The turning floor of a wind tunnel is a steel deck, 6 mm thick, that people walk on when they adjust the model. Twelve radial ribs, 30° apart, stiffen it from below. One floor is built a year, so twelve ribs.

Radii are from the floor's centre. Each rib runs between an inner hoop, whose outer face is at 300 mm, and a rim hoop, whose inner face is at 1,185 mm. Both hoops start at the deck's underside and are 60 mm deep. Some ribs also have a post joined underneath, at 470 mm. Design for two people, 2,000 N in all, standing over the middle of one rib. Under the ribs, parts of a force balance lie 68 mm below the deck's underside. Midway between two ribs, at 505 mm, the end of a screw that stands on the balance rises to 51 mm below it. None of these may ever be touched. The deck's total mass matters. Dry, indoors.

A rib needs depth for stiffness and little metal, and it has to join a deck, two hoops and sometimes a post. Square tube offers a flat face to each. I take 60 × 60 × 3 mm in S235: as deep as the hoops, and 8 mm clear of the balance's parts beneath it.

Treated as a beam on its ends, it sees 2,000 × 0.884 / 4 = 442 N m. With a section modulus of about 11,700 mm³ that is 38 MPa, and the middle sags about 0.4 mm. An angle or flat bar of that depth would twist under a load off its centre; the closed tube hardly does.

The length is 884.5 mm, half a millimetre short of the space between the hoops on the rib's middle line. The rim hoop's curve leaves the corners only 0.1 mm, so the length is sawn to +0/−1 mm, and the rib drops in before welding. Both ends are sawn square, with no holes. At about 4.6 kg each, all twelve add some 55 kg.

The model, in FreeCAD:

```python
"""Table rib.

z runs outward along the rib and y is up. The origin is the middle of its inner end, 300 mm from the floor's centre.
"""

import FreeCAD as App
import Part
from FreeCAD import Vector

RIB = 60
RIB_WALL = 3
RIB_FROM = 300
RIB_TO = 1184.5


def rounded_bar(width, height, length, radius):
    """A bar along z, centred on the axis, with its four long edges rounded."""
    bar = Part.makeBox(width, height, length, Vector(-width / 2, -height / 2, 0))
    long_edges = [e for e in bar.Edges if e.BoundBox.ZLength > length / 2]
    return bar.makeFillet(radius, long_edges)


width = RIB
height = RIB
wall = RIB_WALL
length = RIB_TO - RIB_FROM

outer = rounded_bar(width, height, length, 2 * wall)
inner = rounded_bar(width - 2 * wall, height - 2 * wall, length, wall)
tube = outer.cut(inner)

result = tube
Part.show(result)
```
